A cable channel in a rover's suspension beam needs closing against gravel. From the pivot, u runs along the beam and v up. The beam's lower edge is at v = -26 to u = 144, then rises at 45 degrees to v = 42; the upper edge is at v = 26 to u = 134, then rises likewise to v = 94; all four bends have a 10 mm radius. The channel runs from u = 32 to 229, 3 mm inside these edges, and an open neck, 14 mm wide about v = 0, joins it to the pivot. M3 threads are at (27.5, ±17), (233, 50) and (233, 86). A flange of 22 mm radius surrounds the pivot, and a leg begins at u = 238. At (212, 68) a right-angle cable plug passes through, with an M12 thread 8 mm long and a nut 6 mm high. Two of the four places on a rover mirror the other two; sixteen covers are needed a year.

The cover carries only the plug and its cable, so sheet will do, and laser cutting follows the cranked outline at no extra cost. I use 5052.

The plug sets the thickness. Its thread is 8 mm long and the nut takes 6, so 1.5 mm of sheet leaves half a millimetre over; 2 mm would leave nothing.

The outline is the beam's own, from u = 23 to 237.5. That leaves 1 mm to the pivot's flange and 0.5 mm to the leg. Over the neck the gap at the flange stays open: grains up to 1.8 mm can get in there, but gravel, from 2 mm up, can't. Four 3.4 mm holes match the threads beyond the channel's ends, and a 12.5 mm hole takes the plug. I keep the part flat, without countersinks or bends. So it can be turned over, and one shape serves both hands.

CAD program (build123d, mm):

```python
"""Rocker cover."""

from typing import NamedTuple
from build123d import *

PITCH = {2: 0.4, 2.5: 0.45, 3: 0.5, 4: 0.7, 5: 0.8, 6: 1.0}
CLEARANCE = {2: 2.4, 2.5: 2.9, 3: 3.4, 4: 4.5, 5: 5.5, 2.2: 2.6, 2.9: 3.3}
PILOT = {2.2: 1.7, 2.9: 2.3}  # for tapping screws in nylon
CAP_HEAD = {2: 3.8, 2.5: 4.5, 3: 5.5, 4: 7, 5: 8.5}  # ISO 4762
SUNK_HEAD = 2.24  # ISO 10642, times d
REAMING = 0.2
THIN_SHEET = 1.5
ROCKER_HALF = 284
ROCKER_DEPTH = 52
ROCKER_RISE = 68
ROCKER_TOP_KNEE = 134
ROCKER_LOW_KNEE = 144
ROCKER_KNEE_R = 10
COVER_SPAN, COVER_SCREW_AT = (23, 237.5), [(27.5, -17), (27.5, 17), (233, 50), (233, 86)]
ELBOW_U = 212
ELBOW_THREAD = 12


def frame(origin=(0, 0, 0), z=(0, 0, 1), x=None):
    return Location(Plane(origin, x_dir=x, z_dir=z))


def spot(place, point=(0, 0, 0)):
    """A point of a frame, seen from outside it."""
    return tuple(round(v, 4) for v in (place * Pos(*point)).position)


def way(place, direction=(0, 0, 1)):
    """A direction of a frame, seen from outside it."""
    return tuple(round(v, 6) + 0.0 for v in (Vector((place * Pos(*direction)).position) - place.position).normalized())


DOWN = (0, 0, -1)


class Holes(NamedTuple):
    """Holes that enter at points, on a face that looks along out. A thread's d is its major diameter; sink is the mouth of a 90 degree countersink."""

    points: list
    out: tuple
    d: float
    depth: float
    pitch: float = 0
    blind: bool = False
    sink: float = 0
    reamed: bool = False

    def moved(self, place):
        return self._replace(points=[spot(place, p) for p in self.points], out=way(place, self.out))

    def mirrored(self):
        return self._replace(points=[(-x, y, z) for x, y, z in self.points], out=(-self.out[0], *self.out[1:]))

    @property
    def drilled(self):
        """How deep the full diameter of the drill goes."""
        return self.depth + (1.6 * self.pitch + 0.5 * self.reamed if self.blind else 0)


class Screws(NamedTuple):
    """Screws whose heads bear at seats and look along out; grip is the thickness that they clamp."""

    seats: list
    out: tuple
    d: float
    length: float
    grip: float

    def moved(self, place):
        return self._replace(seats=[spot(place, p) for p in self.seats], out=way(place, self.out))

    def within(self, place):
        return self.moved(place.inverse())

    def both_sides(self):
        return self._replace(seats=[*self.seats, *((-x, y, z) for x, y, z in self.seats)])

    def at_depth(self, depth):
        return [tuple(Vector(p) - Vector(self.out) * depth) for p in self.seats]

    def clear(self, sunk=False, skip=0):
        return Holes(self.at_depth(skip), self.out, CLEARANCE[self.d], self.grip - skip, sink=round(SUNK_HEAD * self.d + 0.05, 1) if sunk else 0)

    def counterbore(self, depth):
        return Holes(self.at_depth(-depth), self.out, CAP_HEAD[self.d] + 0.5, depth, blind=True)

    def tapped(self, through=0):
        pitch = PITCH[self.d]
        return Holes(self.at_depth(self.grip), self.out, self.d, through or round(self.length - self.grip + 1.6 * pitch, 1), pitch, not through)

    def pilot(self):
        return Holes(self.at_depth(self.grip), self.out, PILOT[self.d], self.length - self.grip + 1, blind=True)

    def places(self, *frames):
        return [place * frame(p, self.out) for place in frames or [Location()] for p in self.seats]


COVER_SCREWS = Screws([(u, v, -THIN_SHEET) for u, v in COVER_SCREW_AT], DOWN, 3, 6, THIN_SHEET)


def rod(d, z0, z1, at=(0, 0), mode=Mode.ADD):
    with Locations((*at, (z0 + z1) / 2)):
        Cylinder(d / 2, abs(z1 - z0), mode=mode)


def bore(d, z0, z1, at=(0, 0)):
    rod(d, z0, z1, at, Mode.SUBTRACT)


def drill(*sets):
    """Threads are plain at their major diameter; under a blind one, as under a reamed hole, lies the rest of its core hole."""
    below = (Align.CENTER, Align.CENTER, Align.MAX)
    for holes in sets:
        with Locations(*(frame(p, holes.out) * Pos(0, 0, 0.5) for p in holes.points)):
            Cylinder(holes.d / 2, holes.depth + (0.5 if holes.blind else 1), align=below, mode=Mode.SUBTRACT)
            if holes.drilled > holes.depth:
                Cylinder((holes.d - (holes.pitch or REAMING)) / 2, holes.drilled + 0.5, align=below, mode=Mode.SUBTRACT)
            if holes.sink:
                Cone(holes.d / 2 - 0.1, holes.sink / 2 + 0.5, (holes.sink - holes.d) / 2 + 0.6, align=below, mode=Mode.SUBTRACT)


def rocker_outline():
    """Half of the beam, from the pivot round its end and back."""
    half, rise = ROCKER_DEPTH / 2, ROCKER_RISE
    low = [(0, -half), (ROCKER_LOW_KNEE, -half), (ROCKER_LOW_KNEE + rise, rise - half), (ROCKER_HALF, rise - half)]
    top = [(ROCKER_HALF, rise + half), (ROCKER_TOP_KNEE + rise, rise + half), (ROCKER_TOP_KNEE, half), (0, half)]
    return low + top


def beam_sketch(span, wall=0.0, end_r=1.0):
    """The part of the beam's outline from span[0] to span[1], so far inside its edges."""
    with BuildSketch() as beam:
        Polygon(*rocker_outline(), align=None)
        fillet([v for v in beam.vertices() if 0 < v.X < ROCKER_HALF], ROCKER_KNEE_R)
        if wall:
            offset(amount=-wall)
        with Locations((sum(span) / 2, ROCKER_RISE / 2)):
            Rectangle(span[1] - span[0], 2 * (ROCKER_RISE + ROCKER_DEPTH), mode=Mode.INTERSECT)
        fillet([v for v in beam.vertices() if v.X > 0 and min(abs(v.X - u) for u in span) < 1e-3], end_r)
    return beam.sketch


with BuildPart() as cover:
    extrude(beam_sketch(COVER_SPAN, end_r=2), THIN_SHEET)
    drill(COVER_SCREWS.moved(Pos(0, 0, THIN_SHEET)).clear())
    bore(ELBOW_THREAD + 0.5, 0, THIN_SHEET, (ELBOW_U, ROCKER_RISE))

result = cover.part
```
